A gripper clamps a 90 kg tote between two jaws. This upright part is the inner face of a welded jaw.

Datum: rear end and top of the ledge below; x forward, z up, in mm.

- Ledge: 488 long, under the whole part.
- Behind it: ribs, 8 thick, at x 4, 244 and 484; a bar, 15 thick, between z 466 and 481.
- In front: two rubber pads, 450 x 64, centred at x 244, z 50 and 432. They need full backing.
- A cylinder rod with an M10 thread pulls with 1,050 N at x 272, z 519. Two gussets stand behind, at x 244 and 300.
- A tote stop is screwed to the rear end with M5 at z 30, 155, 300 and 435.
- Carriages at x 92 and 452, 48 wide, limit the height to 480; between them it is 565, but only 487 from x 127 to 156, where a link crosses above one of the jaws.
- Mass counts against payload. 800 a year.

The jaw is welded and must be light, so this is 10 mm 5052-H32 plate, which welds well. It is laser-cut, and its edges are broken.

- The main sheet is 488 mm long and 479 high, just below the carriages.
- A tab, 80 mm wide, rises between the carriages to 535 mm and takes the rod's screw in an 11 mm hole. Alone it would see 1,050 × 38 / (80 × 10² / 6) = 30 MPa at the bar. The gussets behind it take most of that.
- Two windows, 196 and 186 mm wide and 280 high, save 2.9 kg. They stop 7 mm below the upper pad and 31 mm above the lower one, and leave a 47 mm post for the middle rib.
- Thickness 10 mm also gives room for M5 threads in the rear edge.

The rod's hole and the M5 threads are drilled after welding, so distortion doesn't shift them.

CAD program (build123d, mm):

```python
"""Jaw plate, drawn lying flat: x forward, y up, z through its thickness. The brief's datum is at x 138, y -610."""

import math
from typing import NamedTuple
from build123d import *

UP = (0, 0, 1)
FORE = (1, 0, 0)
AFT = (-1, 0, 0)
FAR = (0, 1, 0)
DRILL_POINT = 140


class Holes(NamedTuple):
    """Drilled holes. out points out of the metal; a tapped hole has its thread's length; sink is a counterbore (d, depth)."""
    out: tuple
    at: list
    d: float
    depth: float
    thread: float = 0
    sink: tuple = ()
    pitch: float = 0
    reamed: bool = False
    point: float = DRILL_POINT


class Bore(NamedTuple):
    """A milled round recess with a flat floor and a lead-in; rough is the hole that is there before."""
    out: tuple
    at: tuple
    d: float
    depth: float
    rough: float = 0
    lead: float = 1


class DowelSlot(NamedTuple):
    """The milled seat of a second dowel of diameter d. It points at the first dowel, so it clocks the piece and leaves their distance free."""
    out: tuple
    first: tuple
    at: tuple
    d: float
    depth: float


class Facing(NamedTuple):
    """A machined flat: round (d) or oblong (w, h); hole is what is open in its middle."""
    out: tuple
    at: tuple
    size: tuple
    hole: float = 0


class Rail(NamedTuple):
    """A profile rail's catalogue sizes, and those of its carriage."""
    width: float
    height: float
    pitch: float
    screw: int
    sink: tuple
    top: float
    block: tuple
    taps: Holes


def on(axis, level, points):
    """Points (u, v) on a face across an axis: (y, z) across X, (x, z) across Y, (x, y) across Z."""
    return [{"X": (level, u, v), "Y": (u, level, v), "Z": (u, v, level)}[axis] for u, v in points]


def grid(us, vs):
    return [(u, v) for u in us for v in vs]


STOCK = 3  # machining stock on castings
PITCH = {3: 0.5, 4: 0.7, 5: 0.8, 6: 1, 8: 1.25, 10: 1.5, 12: 1.75, 16: 2, 20: 2.5}  # ISO 261 coarse
CLEAR = {3: 3.4, 4: 4.5, 5: 5.5, 6: 6.6, 8: 9, 10: 11, 12: 13.5, 16: 17.5, 20: 24}  # ISO 273
SLOT_PLAY, SLOT_TRAVEL = 0.02, 2  # what a dowel's slot is wider and longer than the dowel
ADAPTER_T = 30
TOP_T = 15
FRAME_T = 10
TOP_Z = -ADAPTER_T - TOP_T  # underside of the top plate
SEAT_DEPTH = 2
SEAT_R = 10
BEAMS_X, BEAM, BEAM_Z = (230, 590), (40, 820, 48), TOP_Z + SEAT_DEPTH
JAW_RAIL = Rail(23, 22, 60, 6, (11, 9), 40, (104.6, 48, 78.6, 5.5), Holes(UP, on("Z", 40, grid((-25, 25), (-17.5, 17.5))), 6, 8, 8))  # size 25, long; block: length, width, steel, clearance
JAW_X = (138, 626)
JAW_BOTTOM = -618
JAW_RIB_T = 8
JAW_TOP = BEAM_Z - BEAM[2] - JAW_RAIL.top
JAW_SLOTS = [(262, -357, 196, 280), (500, -357, 186, 280)]
JAW_STOP_SCREWS_Z = (-175, -310, -455, -580)
CYLINDER_X, CYLINDER_Z = sum(BEAMS_X) / 2, TOP_Z - 46
JAW_STOP_TAPS = Holes(AFT, [(JAW_X[0], z, FRAME_T / 2) for z in JAW_STOP_SCREWS_Z], 5, 18, 14)
JAW_TAB = (80, CYLINDER_Z + 16)  # width, top
JAW_TAB_HOLE = Holes(UP, [(CYLINDER_X, CYLINDER_Z, FRAME_T)], CLEAR[10], FRAME_T + 1)


def plan(z):
    return Plane.XY.offset(z)


def facing(out, at):
    """The plane at a point whose z points out of the metal."""
    return Plane(at, FAR if abs(out[0]) == 1 else FORE, out)


def outline(points, chamfered=False):
    """A face through corners (u, v) or (u, v, size): the size rounds the corner, or chamfers it."""
    corners = [Vector(p[0], p[1]) for p in points]
    spans = []
    for k, p in enumerate(points):
        here = corners[k]
        back, onward = (corners[k - 1] - here).normalized(), (corners[(k + 1) % len(points)] - here).normalized()
        half = math.radians(back.get_angle(onward)) / 2
        size = p[2] if len(p) > 2 else 0
        reach = size if chamfered else size / math.tan(half)
        crown = here + (back + onward).normalized() * (size / math.sin(half) - size) if size else here
        spans.append((here + back * reach, crown, here + onward * reach))
    edges = []
    for k, (first, crown, last) in enumerate(spans):
        if first != last:
            edges.append(Edge.make_line(first, last) if chamfered else Edge.make_three_point_arc(first, crown, last))
        edges.append(Edge.make_line(last, spans[(k + 1) % len(spans)][0]))
    face = Face(Wire(edges))
    return face if face.normal_at().Z > 0 else -face


def turned(profile):
    """The half section (r, z, chamfer) of a turned piece, to be revolved about Z."""
    return Plane.XZ * outline(profile, chamfered=True)


def core_diameter(holes):
    """The drill for a hole: d less the pitch if it is tapped."""
    return round((holes.d - (holes.pitch or PITCH[holes.d])) * 20 + 0.01) / 20 if holes.thread else holes.d


def cutters(cut):
    """The metal that a machining feature takes away."""
    if isinstance(cut, Facing):
        place = facing(cut.out, cut.at)
        if len(cut.size) == 1:
            return [Solid.make_cylinder(cut.size[0] / 2, 2 * STOCK, place)]
        return [Solid.make_box(*cut.size, 2 * STOCK, place.shift_origin(place.from_local_coords((-cut.size[0] / 2, -cut.size[1] / 2, 0))))]
    if isinstance(cut, DowelSlot):
        with BuildSketch(Plane(cut.at, Vector(cut.first) - Vector(cut.at), cut.out), mode=Mode.PRIVATE) as slot:
            SlotCenterToCenter(SLOT_TRAVEL, cut.d + SLOT_PLAY)
        return [Solid.extrude(slot.sketch.face(), -cut.depth * Vector(cut.out))]
    r = cut.d / 2
    if isinstance(cut, Bore):
        mouth = [(r, -cut.lead), (r + cut.lead, 0), (r + cut.lead, 0.5)] if cut.lead else [(r, 0.5)]
        profile, places = [(0, -cut.depth), (r, -cut.depth), *mouth, (0, 0.5)], [cut.at]
    else:
        core = core_diameter(cut) / 2
        point = core / math.tan(math.radians(cut.point / 2)) if 2 * core <= 25 else 0  # larger drills are flat
        profile = [(0, -cut.depth - point), (core, -cut.depth)] + ([(core, -cut.thread), (r, -cut.thread)] if cut.thread and cut.thread < cut.depth else [(r, -cut.depth)] * bool(cut.thread))
        profile += [(r, -cut.sink[1]), (cut.sink[0] / 2, -cut.sink[1]), (cut.sink[0] / 2, 6), (0, 6)] if cut.sink else [(r, 0.5), (0, 0.5)]
        places = cut.at
    tool = Solid.revolve(turned(profile), 360, Axis.Z)
    return [facing(cut.out, at).location * tool for at in places]


def machine(cuts):
    """Cuts faces, bores and holes into the part that is being built."""
    for cut in cuts:
        add(cutters(cut), mode=Mode.SUBTRACT)


def box_corners(x0, x1, y0, y1):
    return [(x0, y0), (x1, y0), (x1, y1), (x0, y1)]


def seat_plans(seats):
    """The outlines of milled seats (x, y, length, width)."""
    return [outline([(x + u, y + v, SEAT_R) for u, v in box_corners(-w / 2, w / 2, -h / 2, h / 2)]) for x, y, w, h in seats]


def flat_piece(face, thickness, z=0, cuts=(), seats=(), seats_z=0):
    with BuildPart() as piece:
        extrude(plan(z) * face, thickness, dir=UP)
        for shape in seat_plans(seats):
            extrude(plan(seats_z) * shape, SEAT_DEPTH, dir=UP, mode=Mode.SUBTRACT)
        machine(cuts)
    return piece.part


def windowed(corners, windows, radius):
    """An outline with windows (x, y, width, height) in it."""
    with BuildSketch() as shape:
        add(outline(corners))
        for x, y, w, h in windows:
            with Locations((x, y)):
                RectangleRounded(w, h, radius, mode=Mode.SUBTRACT)
    return shape.face()


left, right, top = CYLINDER_X - JAW_TAB[0] / 2, CYLINDER_X + JAW_TAB[0] / 2, JAW_TAB[1]
corners = [*box_corners(*JAW_X, JAW_BOTTOM + JAW_RIB_T, JAW_TOP)[:3], (right, JAW_TOP, 4), (right, top, 8), (left, top, 8), (left, JAW_TOP, 4), (JAW_X[0], JAW_TOP)]

result = flat_piece(windowed(corners, JAW_SLOTS, 10), FRAME_T, cuts=[JAW_TAB_HOLE, JAW_STOP_TAPS])
```
